- Guards the front of a tracked mower and its tracks, and carries the upper end of the dozer's lift actuator.
- Datum: front face of the crossmember, at the bolts' height, on the centre plane.
- Bolts: four M10 at ±160 and ±200 mm; nuts are reached from behind.
- Tracks: outer edges at ±465 mm, fronts 3 mm ahead of the datum. Their tops are over 120 mm below it as far as 100 mm behind the datum, and rise above it farther back.
- Actuator pin: 62 mm ahead and 48 mm up, held by two welded lugs near the centre.
- Dozer hangers reach up to 24 mm below the datum.
- The actuator pulls forward and down, 62° below level: 2,400 N in hard work, about 5,100 N (estimated) when the blade meets a kerb.
- Fitters replace it outdoors. 400 a year.

The kerb load decides the section. Between the inner bolts, 320 mm apart, 5,100 N makes about 362 N m downward and 188 N m forward. Rectangular tube 40 × 20 mm with a 3 mm wall sees 119 + 100 = 219 MPa. With the twist from the pin's offset that is about the yield of S235, so a kerb may leave a slight set. With a 2 mm wall the sum is about 294 MPa, and the tube would stay bent.

The tall side stands upright, against the larger load, and its lower edge clears the hangers by 4 mm.

One tube with two bends of 80 mm radius crosses the machine and runs back above the tracks. It is 910 mm wide, inside the tracks' outer edges, and its front is 17 mm ahead of them. In the bends the tube falls back: from 418 mm off centre the tracks stand ahead of it, so a post can still touch the outer 47 mm of each. To guard them fully, the bends must give way to mitred and welded corners, with the centre lines of the tube's ends 455 mm off centre instead of 445. The straight front then spans 930 mm, as wide as the tracks, and stays 17 mm ahead of them throughout.

The bolts would crush a hollow tube. So the front wall has 16.5 mm holes that let sleeves in, while the rear wall has 11 mm holes and the sleeves bear on it.

CAD program (CadQuery, mm):

```python
"""Bumper. Rectangular tube 40 x 20, swept back in front of both tracks.

The origin is the tube's centre, 10 mm ahead of the crossmember's front face; -y is the front and z is up.
"""

import cadquery as cq

CLEAR = {3: 3.4, 4: 4.5, 5: 5.5, 6: 6.6, 8: 9, 10: 11, 12: 13}  # clearance holes by thread
FRAME_FRONT = -408
BUMPER_H = 40
BUMPER_T = 20
BUMPER_R = 80
BUMPER_WALL = 3  # the tube carries the dozer's actuator
BUMPER_X, BUMPER_END_Y = 445, -308
BUMPER_BOLT_X = (-200, -160, 160, 200)  # near enough to the centre for a socket to reach their nuts from behind
CRUSH_D = 16  # sleeves that keep the bolts from crushing the tube
BUMPER_Y = FRAME_FRONT - BUMPER_T / 2


def front_plane(x=0, y=0):
    """Workplane with x across and z up; it extrudes toward the front."""
    return cq.Workplane("XZ", origin=(x, y, 0))


back = BUMPER_END_Y - BUMPER_Y
path = (
    cq.Workplane("XY")
    .moveTo(-BUMPER_X, back)
    .lineTo(-BUMPER_X, BUMPER_R)
    .tangentArcPoint((-BUMPER_X + BUMPER_R, 0), relative=False)
    .lineTo(BUMPER_X - BUMPER_R, 0)
    .tangentArcPoint((BUMPER_X, BUMPER_R), relative=False)
    .lineTo(BUMPER_X, back)
    .wire()
)


def swept_bar(width, height, radius):
    """Solid bar with rounded corners along the bumper's path."""
    profile = cq.Sketch().rect(width, height).vertices().fillet(radius)
    return front_plane(-BUMPER_X, back).placeSketch(profile).sweep(path)


bolt_points = [(x, 0) for x in BUMPER_BOLT_X]
bolt_holes = front_plane().pushPoints(bolt_points).circle(CLEAR[10] / 2).extrude(BUMPER_T, both=True)
sleeve_holes = (
    front_plane(y=-BUMPER_T / 2)
    .pushPoints(bolt_points)
    .circle((CRUSH_D + 0.5) / 2)
    .extrude(-(BUMPER_WALL + 1))
)

bumper = (
    swept_bar(BUMPER_T, BUMPER_H, 2 * BUMPER_WALL)
    .cut(swept_bar(BUMPER_T - 2 * BUMPER_WALL, BUMPER_H - 2 * BUMPER_WALL, BUMPER_WALL))
    .cut(bolt_holes)
    .cut(sleeve_holes)
)

result = bumper
```
